- Job: top plate and four arms of a small quadcopter; everything else hangs on it.
- Datum: centre of the underside; x forward, z up; mm.
- Motors: 23 mm bases on top at (±57.5, ±57.5), with M2 threads 3 deep, 16 apart along x and 12 along y, for 8 mm screws with 0.3 washers. Shaft ends stand 1.6 below the bases, each with a 4 mm clip that turns with it.
- Pod below, 49 wide: M2.5 threads at (61, ±15.25) and (-58.5, ±15.25); inside corners near (-54.5, ±20.6) and (47, ±22).
- Camera bracket: M2.5 threads at (21, ±15.25).
- Circuit board: M3 holes on a 30.5 square about (-2, 0), upper face at z = -1.2, with 4.8 free above it.
- Video supply's plug: in the board's front edge at x = 16, y = -5, z = 0.3, pushed in from ahead.
- Speed controller, 12 wide, tied under each arm 54 from the centre.
- Load: 100 N down on any one motor.
- Capacitor: 10 diameter, x = 17.5 to 33.5, axis at y = 5, z = -4.
- Parked cars: 60 °C.
- 250 a year.

The knock of 100 N decides the arms. They leave the body 37 mm inboard of the motors, where 18.6 x 10 mm of solid plastic would see 12 MPa. I print the frame in PETG, which stays firm at 60 °C where PLA softens. With its top on the bed, the strands run along the arms and the board pocket opens upward.

Towards the motors the bending fades, so the pads thin to 8 mm. Sunk holes leave 4.9 mm above each washer, and an 8 mm screw then enters the motor by 2.8 mm without reaching through its 3 mm thread. A 6 mm relief clears the shaft end and its clip.

A pocket 3.6 mm deep gives the board its free height, and four bosses of 4.8 mm bring its seats down to z = -1.2. Four 4 mm pegs drop into the pod's inside corners and centre it before the screws go in. Two slots through each arm take a cable tie for the controller.

The part in CadQuery (millimetres):

```python
"""Frame. Its underside lies at z = 50 here, so take 50 off for heights from the brief's datum."""

import math
import cadquery as cq

MOTOR_XY = 57.5
ARM = MOTOR_XY * math.sqrt(2)
POD_H, FRAME_T = 50, 10
TOP = POD_H + FRAME_T
HALF_W = 24.5
BEARINGS = (45, -45, -135, 135)
FRAME_PLAN = [(-64.5, 20), (-44, HALF_W), (30, HALF_W), (67.5, 21)]
FRAME_CORNER_R, FRAME_EDGE, FRAME_BLEND, ARMPIT_R = 6, 1, 2.5, 1.5
ARM_ROOT_W, ARM_FLARE, WAIST_R = 18.6, 5, 80
PAD_R, PAD_T, PAD_STEP = 12.4, 8, (69.5, 72.5)
CLIP_RELIEF_D, CLIP_RELIEF_H = 6, 2.2
MOTOR_HOLES = [(8, 0), (0, 6), (-8, 0), (0, -6)]  # 12 x 16 cross of 1806 motors
MOTOR_GRIP = 4.9
MOTOR_SINK_D = 5.6
M2_CLEAR = 2.4
HOLE_PITCH = 30.5  # also the standard square of 36 mm flight boards
POD_SCREWS = [(x, s * HOLE_PITCH / 2) for x in (61, -58.5) for s in (1, -1)]
BRACKET_SCREWS = [(21, s * HOLE_PITCH / 2) for s in (1, -1)]
SINK_D, SINK_GRIP, M25_CLEAR = 5, 3.9, 2.9
BAY_X, BAY_HALF_W, BAY_DEPTH = (-31, 16), 18, 3.6  # board pocket
PLUG_ROOM, STACK_BOSS_D, STACK_BOSS_H = (18, 8), 7.5, 4.8  # for the video supply's plug; the power board's seats
PILOTS, PILOT_D, PILOT_H = [(45.7, 19.7), (-52.2, 18.7)], 4, 2.4  # pegs in the pod's inside corners, 0.3 of play
ESC_W = 12
ESC_T = 4.5
ESC_AT = 54
ESC_Z = POD_H - ESC_T
TIE_W = 2.5
TIE_T = 1
TIE_SPAN = 5.8
TIE_BOW = 0.8
INSERT_DEPTH = 5
STACK_INSERT_D = 4
PLAY, LEAD_IN = 0.3, 0.3  # a side, at printed faces
STACK_X = -2
STACK_HOLES = [(sx * HOLE_PITCH / 2, sy * HOLE_PITCH / 2) for sx in (1, -1) for sy in (1, -1)]
BAY_Z = POD_H + BAY_DEPTH
VIDEO_SOCKET_Y = -5
CAN_D, CAN_L, CAN_AT = 10, 16, (17.5, 5, 46)  # the bulk capacitor lies ahead of the power board


def sin(a):
    return math.sin(math.radians(a))


def cos(a):
    return math.cos(math.radians(a))


def both_sides(half):
    """A plan outline from its left half, listed from tail to nose."""
    return [(x, -y) for x, y in half] + half[::-1]


def level(z):
    return cq.Workplane("XY", origin=(0, 0, z))


def turned(shape, bearing):
    return shape.rotate((0, 0, 0), (0, 0, 1), bearing)


def tie_band(grow):
    """The loop of a cable tie through the arm and round the controller, grown by some play."""
    side = [(TIE_SPAN / 2, TOP), (ESC_W / 2, POD_H), (ESC_W / 2, ESC_Z)]

    def loop(d):
        return (
            cq.Workplane("YZ", origin=(ESC_AT, 0, 0))
            .polyline(side + [(-y, z) for y, z in side[::-1]])
            .threePointArc((0, TOP + TIE_BOW), side[0])
            .close()
            .offset2D(d)
            .extrude(TIE_W / 2 + grow, both=True)
        )

    return loop(TIE_T + grow).cut(loop(-grow))


def insert_hole(d, depth):
    """The hole of a heat-set insert, with its lead-in, up from z = 0."""
    return (
        cq.Workplane("XZ")
        .polyline([(0, 0), (d / 2 + LEAD_IN, 0), (d / 2, LEAD_IN), (d / 2, depth), (0, depth)])
        .close()
        .revolve(360, (0, 0), (0, 1))
    )


def arm_blank():
    """One arm along x: parallel to its waist, then widening into the round pad."""
    half_w = ARM_ROOT_W / 2
    flank = (ARM - PAD_R * sin(ARM_FLARE), PAD_R * cos(ARM_FLARE))
    waist = flank[0] - (flank[1] - half_w) * cos(ARM_FLARE) / sin(ARM_FLARE)
    bend_x = waist - WAIST_R * math.tan(math.radians(ARM_FLARE / 2))
    start, middle, end = [
        (bend_x + WAIST_R * sin(a), half_w + WAIST_R * (1 - cos(a))) for a in (0, ARM_FLARE / 2, ARM_FLARE)
    ]
    return (
        level(POD_H)
        .moveTo(0, -half_w)
        .lineTo(start[0], -start[1])
        .threePointArc((middle[0], -middle[1]), (end[0], -end[1]))
        .lineTo(flank[0], -flank[1])
        .threePointArc((ARM + PAD_R, 0), flank)
        .lineTo(*end)
        .threePointArc(middle, start)
        .lineTo(0, half_w)
        .close()
        .extrude(FRAME_T)
    )


frame = (
    level(POD_H)
    .polyline(both_sides(FRAME_PLAN))
    .close()
    .extrude(FRAME_T)
    .edges("|Z")
    .filter(lambda e: abs(e.Center().x - FRAME_PLAN[2][0]) > 1)
    .fillet(FRAME_CORNER_R)
)
arm = arm_blank()
for bearing in BEARINGS:
    frame = frame.union(turned(arm, bearing))
frame = (
    frame.edges("|Z")
    .filter(lambda e: abs(e.Center().x) < 39 and abs(abs(e.Center().y) - HALF_W) < 1)
    .fillet(ARMPIT_R)
)
frame = frame.faces(">Z").edges().chamfer(FRAME_EDGE)
frame = frame.edges().filter(lambda e: abs(e.Center().z - (TOP - FRAME_EDGE)) < 0.01).fillet(FRAME_BLEND)

# thinner motor pads and tie slots
pad_step = (
    cq.Workplane("XZ")
    .polyline([(PAD_STEP[0], POD_H), (ARM + 2 * PAD_R, POD_H), (ARM + 2 * PAD_R, TOP - PAD_T), (PAD_STEP[1], TOP - PAD_T)])
    .close()
    .extrude(PAD_R + 1, both=True)
)
tie = tie_band(PLAY)
for bearing in BEARINGS:
    frame = frame.cut(turned(pad_step, bearing)).cut(turned(tie, bearing))

# board pocket with four bosses, and the capacitor's saddle
bay = (
    level(POD_H)
    .center(sum(BAY_X) / 2, 0)
    .rect(BAY_X[1] - BAY_X[0], 2 * BAY_HALF_W)
    .extrude(BAY_DEPTH)
    .edges("|Z")
    .fillet(4)
)
plug_room = (
    level(POD_H)
    .center(BAY_X[1], VIDEO_SOCKET_Y)
    .rect(*PLUG_ROOM)
    .extrude(BAY_DEPTH)
    .edges("|Z")
    .fillet(2)
)
can = cq.Workplane("YZ", origin=CAN_AT).circle(CAN_D / 2 + 0.1).extrude(CAN_L + 1, both=True)
frame = frame.cut(bay).cut(plug_room).cut(can)

bosses = (
    level(BAY_Z - STACK_BOSS_H)
    .center(STACK_X, 0)
    .pushPoints(STACK_HOLES)
    .circle(STACK_BOSS_D / 2)
    .extrude(STACK_BOSS_H)
)
frame = frame.union(bosses)
hole = insert_hole(STACK_INSERT_D, INSERT_DEPTH)
for x, y in STACK_HOLES:
    frame = frame.cut(hole.translate((STACK_X + x, y, BAY_Z - STACK_BOSS_H)))

# pegs that centre the pod
pegs = level(POD_H).pushPoints(both_sides(PILOTS)).circle(PILOT_D / 2).extrude(-PILOT_H)
frame = frame.union(pegs).faces("<Z").edges().chamfer(2 * LEAD_IN)

# motor seats
motors = [(ARM * cos(bearing), ARM * sin(bearing)) for bearing in BEARINGS]
motor_holes = [(mx + x, my + y) for mx, my in motors for x, y in MOTOR_HOLES]
frame = (
    frame.cut(level(TOP).pushPoints(motors).circle(CLIP_RELIEF_D / 2).extrude(-CLIP_RELIEF_H))
    .cut(level(TOP).pushPoints(motor_holes).circle(M2_CLEAR / 2).extrude(-FRAME_T))
    .cut(level(TOP - MOTOR_GRIP).pushPoints(motor_holes).circle(MOTOR_SINK_D / 2).extrude(-FRAME_T))
)

# sunk screws for pod and camera bracket
frame = (
    frame.copyWorkplane(level(TOP))
    .pushPoints(POD_SCREWS + BRACKET_SCREWS)
    .cboreHole(M25_CLEAR, SINK_D, FRAME_T - SINK_GRIP)
)

result = frame
```
